Between each end of a transformer coil and the steel yoke there is 1.3 mm. Design the insulator that fills it on one side of the core's middle leg; 12,000 a year.

Datum: the centre of the middle leg's side face. The window runs 28 mm outward from there to the outer leg. The core is 72 mm deep, and a 2 mm wedge on each face of the middle leg makes that leg 76 mm deep. The wedges are 48 mm wide on the 56 mm leg, so they begin 4 mm behind the datum face. Toward the bottom they thin, to about 1 mm at the coil's lower end.

Beyond the core, sleeved leads rise from the coil. One group comes within 6.5 mm behind the datum face, at about 42 mm from mid-depth. Another begins 46.9 mm from mid-depth.

In a short circuit the coil is pushed against the yoke through this piece. It must not creep out of place along the core's depth. The coil runs at up to 115 °C.

The piece is flat and pressed on its face, so 1 mm pressboard does the job. It has to be aramid pressboard: the cellulose kind is good for 105 °C at most, even varnished, and the coil runs at up to 115 °C. It is cut with a steel-rule die, and leaves 0.3 mm of play in the gap.

In the window it is 27.4 mm wide, 0.3 mm clear of each leg. It is 92 mm long, so it covers the 72 mm yoke and reaches 10 mm past each face, yet stops short of the leads at 46.9 mm.

To keep it from creeping along the core, each end has an ear that turns in behind the middle leg and its wedge. The notch between the ears is 76.6 mm long, 0.3 mm clear of the wedge at each end. At the coil's lower end, where the wedges are thin, that grows to 1.3 mm; a piece that creeps so far still reaches 8.7 mm past the yoke. The ears reach 6 mm behind the leg's side face, which laps them 2 mm over the wedge and keeps them just short of the leads at 6.5 mm. They are 7.7 mm wide, with no narrow webs to tear.

The model, in OpenSCAD:

```openscad
// End insulator. Lies in the window between coil and yoke; its ears reach round the tongue and wedges.

$fn = 96;

CORE_W = 168;
STACK = 72;
LEG = CORE_W / 6;
BOARD_T = 1;
WEDGE_T = 2;
FORMER_PLAY = 0.3;
BOARD_L = 92;
BOARD_EAR = 6;

gap_w = STACK + 2 * (WEDGE_T + FORMER_PLAY);

linear_extrude(BOARD_T)
    difference() {
        translate([-BOARD_L / 2, -BOARD_EAR])
            square([BOARD_L, BOARD_EAR + LEG - FORMER_PLAY]);
        translate([-gap_w / 2, FORMER_PLAY - LEG])
            square([gap_w, LEG]);
    }
```
